Design the pivot of a robotic finger's middle joint. The fingertip turns on it with a bronze bush, 8 mm long with a 3.2 mm bore. On either side stands an aluminium cheek, 2 mm thick with a reamed 3.2 mm hole; the cheeks' inner faces are 8.3 mm apart. Over them goes a plastic shell 16 mm wide, with a 3.4 mm hole in line with each cheek's. It is held here by an M2 countersunk screw from each side, with a 3.8 mm head flush with the shell.

Tightening those screws must not pull the cheeks together, or the joint would bind. The pivot must not turn or creep sideways, and must come out for repair. The worst load is about 235 N across it. Yearly quantity: 600.

The screws have to tighten on something other than the cheeks, so I let the pivot run past them. It is 14.2 mm long, and its ends stand 0.95 mm outside each cheek. Each has an M2 thread with a 2.6 mm countersunk mouth, and the screw's head seats in that.

It goes in from one side. Most of its length is 3.16 mm, a slip fit in one cheek and the bush. The last stretch is 3.23 mm, 0.03 tight in the other cheek, which keeps it from turning and creeping. One tight cheek is enough, and it can be pressed out again.

The threads reach inward past the cheeks' inner faces, so the pivot is hollow where it is sheared. Half of 235 N on 4.7 mm² is 25 MPa. Turned 303 stainless does that with ease, and both fits come from one pass.

The part in FreeCAD (millimetres):

```python
"""Tip axle. It is seated in both cheeks and reaches into the shell; the two screws tighten on its ends, and draw nothing in."""

import FreeCAD as App
import Part
from FreeCAD import Vector

PRESS_FIT = 0.03  # interference of the axle in its tight cheek
CHEEK_IN = 4.15
FINGER_W = 16
SCREW_HEAD_D = 3.8
SCREW_HEAD_RIM = 0.3
AXLE_D, AXLE_PLAY, AXLE_MOUTH, AXLE_TAP_L = 3.2, 0.04, 2.6, 3.7
AXLE_END = FINGER_W / 2 - SCREW_HEAD_RIM - (SCREW_HEAD_D - AXLE_MOUTH) / 2  # the screw's head seats in its countersink


def turned(*corners):
    """A body of revolution about z from its (radius, z) corners."""
    points = [Vector(r, 0, z) for r, z in corners]
    profile = Part.Face(Part.makePolygon(points + points[:1]))
    return profile.revolve(Vector(0, 0, 0), Vector(0, 0, 1), 360)


def tapped_hole(d, pitch, depth):
    """A blind thread from z = 0 downward, drilled two pitches deeper."""
    core, end = (d - pitch) / 2, -depth - 2 * pitch
    return turned((0, 0), (d / 2, 0), (d / 2, -depth), (core, -depth), (core, end), (0, end - 0.6 * core))


def countersink(head, hole, land, depth):
    return turned((0, 1), (head / 2, 1), (head / 2, -land), (hole / 2, -land - (head - hole) / 2), (hole / 2, -depth), (0, -depth))


def axle_corners():
    """From the end that goes in first: it slips through one cheek and the bush into the other cheek, and its last length is tight in the first."""
    loose, tight, edge = (AXLE_D - AXLE_PLAY) / 2, (AXLE_D + PRESS_FIT) / 2, 0.1
    return [(loose - edge, -AXLE_END), (loose, 3 * edge - AXLE_END), (loose, CHEEK_IN), (tight, CHEEK_IN + 2 * edge), (tight, AXLE_END - edge), (tight - edge, AXLE_END)]


axle = turned((0, -AXLE_END), *axle_corners(), (0, AXLE_END))
for turn in (0, 180):
    for tool in (tapped_hole(2, 0.4, AXLE_TAP_L), countersink(AXLE_MOUTH, 2, 0.001, 1)):
        tool.translate(Vector(0, 0, AXLE_END))
        tool.rotate(Vector(0, 0, 0), Vector(1, 0, 0), turn)
        axle = axle.cut(tool)

result = axle.removeSplitter()
Part.show(result)
```
